A removable instrument case sits on a boat's deck and is pulled down by four latches. This is what each latch hooks under. It also guides the case sideways as it is lowered.

Datum: the top of the deck tube's outer face, with x outboard and y up.
- It is carried by that face, 20 mm high with 2 mm corner radii.
- The case's underside lies at y = 0 and its wall at x = 38, with a 14 mm radius between them.
- The latch ends in an eye of 3 mm wire, 6 mm wide inside. It pulls straight up at x = 45 and must bear at y = -3.
- Pull: 70 N as a rule, 125 N at most.
- A slack eye must not slide off outwards.
- About 2 mm of sideways play for the case.
- Outdoors, wet. 40 a year.

A plate on edge does all of this in one flat cut. At 3 mm thick it leaves 1.5 mm each side inside the eye. It is laser cut from 304, like the tube it is welded to.

The 125 N at 45 mm gives 5.6 N m at the root. There the plate is 18 mm high, but its top 2 mm stand over the tube's corner radius, so 16 mm meet the flat. That makes 44 MPa, against some 200 MPa at which 304 yields. Its underside tapers outwards as the moment falls, and the stress along it stays under 40 MPa.

The eye bears in a flat notch from x = 43.5 to 48.5. Beyond it a lip drops 3 mm and stops a slack eye from sliding off. Above, a horn rises 8 mm with a 45° inner face. It leads the case's rounded edge in and then stands about 1.5 mm off it, which is 2 mm of play sideways. The outer corners have 3 mm radii, as hands work here.

The model, in CadQuery:

```python
"""Keeper. The hook that a draw latch pulls on, a plate on edge whose horn sets the case sideways; x points outboard from the bearer, y = 0 is the deck's top."""

import cadquery as cq

TUBE = 20
BEARER_Y = 232
KEEPER_T = 3
KEEPER_REACH = 54
KEEPER_ROOT, KEEPER_HORN, KEEPER_LIP = 18, 8, 3
CLAW_SEAT, CLAW_NOTCH = -3, (43.5, 48.5)  # where the claw bears on the keeper: its height, and from where to where
PAYLOAD_HALF_Y = 280

(near, far), lip, horn = CLAW_NOTCH, CLAW_SEAT - KEEPER_LIP, PAYLOAD_HALF_Y - BEARER_Y - TUBE / 2 + 2
keeper = (
    cq.Workplane("XY")
    .polyline([(0, 0), (0, -KEEPER_ROOT), (near - 10, -KEEPER_ROOT / 2), (near, CLAW_SEAT), (far, CLAW_SEAT), (far, lip), (KEEPER_REACH, lip),
               (KEEPER_REACH, KEEPER_HORN), (horn, KEEPER_HORN), (horn - KEEPER_HORN, 0)])
    .close()
    .extrude(KEEPER_T / 2, both=True)
    .edges("|Z and >X")
    .fillet(3)
)

result = keeper
```
